From the side of a machine column, this bracket carries a welded arch of 100 mm square tube that leads hoses and cables over to a moving head. The column's flat flank has three M12 threads in a level row, 250 mm apart; the arch's upright post is welded on with its foot 50 mm below that row and its axis 85 mm out from the flank and 95 mm forward of the middle thread, and a bundle of lines 75 mm across rises into it from a cabinet whose roof is 318 mm below the row. By estimate the arch and its lines weigh 40 kg, with their centre of mass 0.5 m forward and 0.2 m inward of the post, and twelve brackets are needed a year.

The post needs a level seat beside an upright wall. One 8 mm plate with two bends gives it: an upright flange on the column, a shelf, and a lip that hangs from the shelf's outer edge. S235 welds readily to the post, and laser and brake suit a dozen a year.

The shelf reaches 178 mm out. Between the bends 138 mm of it is flat, enough for the 100 mm post and its weld. An 80 mm hole under the post lets the 75 mm bundle through.

The arch pulls forward with 400 N x (0.5 + 0.095) m = 238 N m. The bracket is 600 mm long, so its outer screws are 500 mm apart and take 0.5 kN each. The 170 mm lip stiffens the shelf in this direction. Sideways, the flange tips about its top edge, 30 mm above the row, and the screws hold 400 x (200 - 85)/30 = 1.5 kN.

CAD program (CadQuery, mm):

```python
"""Arch bracket.

x runs forward, y into the column and z up. The origin is the column's own:
the flank is the plane y = -460, and the middle thread lies at x = -650, z = 1870.
"""

import cadquery as cq

COLUMN_HALF = 460
ARCH_POST_X = -555
ARCH_Y = -545
ARCH_FOOT = 1820
ARCH_BRACKET_X = (-950, -350)

t = 8  # plate thickness
r = 12  # inner bend radius
clearance = 13.5  # M12
y = -COLUMN_HALF
length = ARCH_BRACKET_X[1] - ARCH_BRACKET_X[0]

# The bent plate: a leg down, the shelf under the arch post, and a leg up the column
bracket = (
    cq.Workplane("YZ", origin=(ARCH_BRACKET_X[0], 0, 0))
    .moveTo(y - 170, ARCH_FOOT - 170)
    .lineTo(y - 170, ARCH_FOOT - t - r)
    .tangentArcPoint((r, r))
    .lineTo(y - t - r, ARCH_FOOT - t)
    .tangentArcPoint((r + t, r + t))
    .lineTo(y, ARCH_FOOT + 80)
    .lineTo(y - t, ARCH_FOOT + 80)
    .lineTo(y - t, ARCH_FOOT + r)
    .tangentArcPoint((-r, -r))
    .lineTo(y - 170 + r, ARCH_FOOT)
    .tangentArcPoint((-r - t, -r - t))
    .lineTo(y - 170 - t, ARCH_FOOT - 170)
    .close()
    .extrude(length)
)

# Hole in the shelf at the arch post
post_hole = (
    cq.Workplane("XY", origin=(ARCH_POST_X, ARCH_Y, ARCH_FOOT - t))
    .circle(80 / 2)
    .extrude(t)
)

# Clearance holes for the screws into the column
screw_holes = (
    cq.Workplane("XZ", origin=(sum(ARCH_BRACKET_X) / 2, y, ARCH_FOOT + 50))
    .rarray(length / 2 - 50, 1, 3, 1)
    .circle(clearance / 2)
    .extrude(t)
)

result = bracket.cut(post_hole).cut(screw_holes)
```
